The frame is the rigid middle of a powered prosthetic foot. It joins ankle shaft, spring and carbon keel. Sizes are forward and up from the ankle axis, with the keel's face level.

- Ankle shaft 20 mm; spacers bear 23.5 mm to each side. The shaft's flat, for an M3 screw, is 20.75 to the far side.
- Inside: a rocker 35.6 mm wide at the axis, and a 35 mm coil running from it to the front pin.
- Front pin: 8 mm, at (123.5, -27.5), 30 mm grip, through an eye 14 wide. Pull 3.8 kN, overload 5.2.
- Keel against a face at -71; M5 bolts at 25.5 behind, and at 51 ahead, 8.5 to each side. Ankle torque 150 N m.
- The rocker's 6 mm pin, 19 mm from the axis, rests at 258° (anticlockwise from forward) and must stop at 246° and 266°.
- Room: 26 mm to each side; above the axis, 19 mm.
- 60 a year.

The spring pulls the front pin back toward the ankle while the keel bends the base, so the frame is a deep, open box. It has two cheeks, a floor and a nose, milled in one piece from 7075-T6. At 60 a year a forging die would not pay.

The cheeks stand 36 mm apart and are 3.5 thick. Ledges thicken them to 5 where push-off bends them most, and are cut back where the coil passes. A web behind the fork ties the cheeks where they bend inward.

The fork arms are 7.8 mm thick on a 14.4 gap. At 5.2 kN the pin presses on them with about 45 MPa, chamfers taken off. The floor is 8 mm thick, for full M5 threads. Between the bolts it is opened, leaving flanges and a rib, and the cheeks have windows, all to save weight.

The hub is 34 mm across, within the room above. Curved slots 6.2 mm wide let the 6 mm pin run and stop it at both angles.

CAD program (CadQuery, mm):

```python
"""Foot frame."""

import math
import cadquery as cq

FRAME_PITCH = 63  # added to WIND_ANGLE, it gives the rocker pin's angle at rest, with the base level
FOREFOOT = (123.5, -27.5)  # the front pin, forward and up from the ankle axis
WIND_UP, WIND_BACK = 12, 8  # the rocker's turn in the foot to the overload stops, stretching and squeezing the spring


def polar(radius, angle):
    return radius * math.cos(math.radians(angle)), radius * math.sin(math.radians(angle))


ANKLE_BEARING = (20, 42, 8)  # 16004-2RS: bore, outside, width
LEAD_IN = 0.3
SHANK_CORNER = 4.2
TONGUE, TONGUE_PLAY = 14, 0.4
WIND_PIN = (6, 45)
WIND_ARM = 19
WIND_ANGLE = 195
WIND_SLOT = 6.2
PIN_D = 8
PIN_LEAD = 0.6  # the eyes' chamfer clears the radius under a pin's head
FRAME_BASE, FRAME_FLOOR = -71, -63
FRAME_HALF, FRAME_INNER, FRAME_TIP_HALF, FRAME_TIP = 21.5, 18, 15, 9
FRAME_HUB, HUB_HALF = 17, 23.5
FRAME_HEEL = [(-30.5, -67, 3), (-30.5, FRAME_BASE), (83, FRAME_BASE, 15)]
FRAME_RAIL = [(77, -45, 60), (37.5, -48.5, 22)]
FRAME_WINDOW, WINDOW_BEVEL = [(-8, -26, 4.5), (-13.5, -59, 6), (22, -54.5, 6), (11, -23.5, 4.5)], 1
FRAME_NARROWS, FRAME_FORK = (102, 116), [(100, FRAME_INNER, 10), (113, 13, SHANK_CORNER)]
LEDGE, LEDGE_TOP, LEDGE_INNER = (-4, 14, 74), -27, 16.5  # the cheeks are thicker where the push-off bends them most
COIL_WAY, COIL_WAY_FLOOR = [(22, LEDGE_INNER), (29, FRAME_INNER, 20), (55, FRAME_INNER)], -44.5  # the ledges give way to the stretched coil
NOSE_WEB, NOSE_WEB_TOP = 104.5, -43  # it ties the cheeks where they bend in toward the tip
RIB_WIDTH, RIB_CORNER, FLANGE_INNER = 10, 9.5, 11  # of the floor there stay a flange on each cheek and a rib at each row of bolts
KEEL_BOLT_AT, KEEL_BOLT = -25.5, (5, 12)
SHAFT_SCREW = (3, 6)
LEAF_BOLTS = (51, 17)
LEAF_BOLT = (5, 20)


def outline(corners):
    """A polygon whose corners are rounded where they carry a radius."""
    points = [c[:2] for c in corners]
    sketch = cq.Sketch().polygon([*points, points[0]])
    for x, y, *radius in corners:
        if radius:
            sketch = sketch.reset().vertices(cq.selectors.NearestToPointSelector((x, y, 0))).fillet(radius[0])
    return sketch.reset()


def pin_slot(arm, first, last, pin, width, half):
    """A slot about the ankle axis, in which a pin runs free and stops at those angles."""
    slack = math.degrees((width - pin) / 2 / arm)
    first, last = first + slack, last - slack
    middle, r = (first + last) / 2, width / 2

    def cap(angle, way):
        (x, y), (dx, dy) = polar(arm, angle), polar(r, angle + way * 90)
        return x + dx, y + dy

    return (
        cq.Workplane("XY", origin=(0, 0, -half))
        .moveTo(*polar(arm + r, first))
        .threePointArc(polar(arm + r, middle), polar(arm + r, last))
        .threePointArc(cap(last, 1), polar(arm - r, last))
        .threePointArc(polar(arm - r, middle), polar(arm - r, first))
        .threePointArc(cap(first, -1), polar(arm + r, first))
        .close()
        .extrude(2 * half)
    )


def touching(point, centre, radius, side):
    """Where a line from the point touches the circle: side 1 leaves the circle on its left."""
    way = math.degrees(math.atan2(point[1] - centre[1], point[0] - centre[0]))
    x, y = polar(radius, way + side * math.degrees(math.acos(radius / math.dist(point, centre))))
    return centre[0] + x, centre[1] + y


def eye_lead(d):
    return PIN_LEAD if d == PIN_D else LEAD_IN


def eye(d, half, at=(0, 0)):
    """A seat right through, with a lead-in at each face."""
    r, lead = d / 2, eye_lead(d)
    return (
        cq.Workplane("XZ", origin=(*at, 0))
        .polyline([(0, -half), (r + lead, -half), (r, lead - half), (r, half - lead), (r + lead, half), (0, half)])
        .close()
        .revolve(360, (0, 0, 0), (0, 1, 0))
    )


def both_sides(corners):
    """A plan, seen from above the foot frame's base, from the corners of one side, left to right."""
    return outline([(c[0], -c[1], *c[2:]) for c in corners] + corners[::-1])


def frame_plan():
    return both_sides([(-60, FRAME_HALF), (FRAME_NARROWS[0], FRAME_HALF, 10), (FRAME_NARROWS[1], FRAME_TIP_HALF, 6.5), (140, FRAME_TIP_HALF)])


def ledge_side():
    """A cheek's inner face below the hub, from the rear to the end of its ledge."""
    return [(-60, FRAME_INNER), (LEDGE[0], FRAME_INNER, 20), (LEDGE[1], LEDGE_INNER), (LEDGE[2], LEDGE_INNER)]


def web_corner():
    """Where that face, as it runs out toward the fork, meets the nose's web."""
    x, inner, _ = FRAME_FORK[0]
    return NOSE_WEB, LEDGE_INNER + (inner - LEDGE_INNER) * (NOSE_WEB - LEDGE[2]) / (x - LEDGE[2]), RIB_CORNER


def frame_rooms():
    """The room between the cheeks, in four steps: the level of each floor, and its plan."""
    tongue = (TONGUE + TONGUE_PLAY) / 2
    return [
        (LEDGE_TOP, both_sides([(-60, FRAME_INNER), (LEDGE[2], FRAME_INNER)])),
        (COIL_WAY_FLOOR, both_sides(COIL_WAY)),
        (NOSE_WEB_TOP, both_sides([*ledge_side(), *FRAME_FORK, (FRAME_FORK[1][0], tongue), (140, tongue)])),
        (FRAME_FLOOR, both_sides([*ledge_side(), web_corner()]))]


def floor_windows():
    """Behind and before the middle rib."""
    side, half = ledge_side(), RIB_WIDTH / 2
    return [
        both_sides([(KEEL_BOLT_AT + half, FRAME_INNER, 6.5), *side[1:3], (LEAF_BOLTS[0] - half, FLANGE_INNER, RIB_CORNER)]),
        both_sides([(LEAF_BOLTS[0] + half, FLANGE_INNER, RIB_CORNER), side[3], web_corner()])]


SHAFT_SCREW_AT = -(HUB_HALF + FRAME_INNER) / 2


def keel_bolts():
    """Thread, place along the base and place across it: the rear bolt, then the two that also hold the heel leaf."""
    return [(KEEL_BOLT[0], KEEL_BOLT_AT, 0), *[(LEAF_BOLT[0], LEAF_BOLTS[0], way * LEAF_BOLTS[1] / 2) for way in (-1, 1)]]


def wind_slot():
    """It limits the spring's travel."""
    rest = WIND_ANGLE + FRAME_PITCH
    return pin_slot(WIND_ARM, rest - WIND_UP, rest + WIND_BACK, WIND_PIN[0], WIND_SLOT, HUB_HALF)


def frame_side():
    hub = (0, 0)
    side = outline([
        touching(FRAME_HEEL[0][:2], hub, FRAME_HUB, -1), *FRAME_HEEL, touching(FRAME_HEEL[-1][:2], FOREFOOT, FRAME_TIP, 1),
        touching(FRAME_RAIL[0][:2], FOREFOOT, FRAME_TIP, -1), *FRAME_RAIL, touching(FRAME_RAIL[-1][:2], hub, FRAME_HUB, 1)])
    plane = cq.Workplane("XY", origin=(0, 0, -FRAME_HALF))
    return (
        plane.placeSketch(side).extrude(2 * FRAME_HALF)
        .union(plane.circle(FRAME_HUB).extrude(2 * FRAME_HALF))
        .union(plane.moveTo(*FOREFOOT).circle(FRAME_TIP).extrude(2 * FRAME_HALF))
        .cut(plane.placeSketch(outline(FRAME_WINDOW)).extrude(2 * FRAME_HALF))
    )


frame = frame_side()
window_edges = [edge for face in frame.faces("|Z").vals() for wire in face.innerWires() for edge in wire.Edges()]
frame = (
    frame.newObject(window_edges).chamfer(WINDOW_BEVEL)
    .intersect(cq.Workplane("XZ", origin=(0, 80, 0)).placeSketch(frame_plan()).extrude(160))
    .union(cq.Workplane("XY", origin=(0, 0, -HUB_HALF)).circle(FRAME_HUB).extrude(2 * HUB_HALF))
    .cut(eye(ANKLE_BEARING[0], HUB_HALF))
    .cut(eye(PIN_D, FRAME_TIP_HALF, FOREFOOT))
    .cut(wind_slot())
)
for level, room in frame_rooms() + [(FRAME_BASE, window) for window in floor_windows()]:
    frame = frame.cut(cq.Workplane("XZ", origin=(0, level, 0)).placeSketch(room).extrude(level - FRAME_HUB))
for d, x, across in keel_bolts():
    frame = frame.cut(cq.Workplane("XZ", origin=(x, FRAME_BASE, across)).circle(d / 2).extrude(FRAME_BASE - FRAME_FLOOR))
frame = frame.cut(cq.Workplane("XZ", origin=(0, FRAME_HUB, SHAFT_SCREW_AT)).circle(SHAFT_SCREW[0] / 2).extrude(FRAME_HUB))

result = frame
```
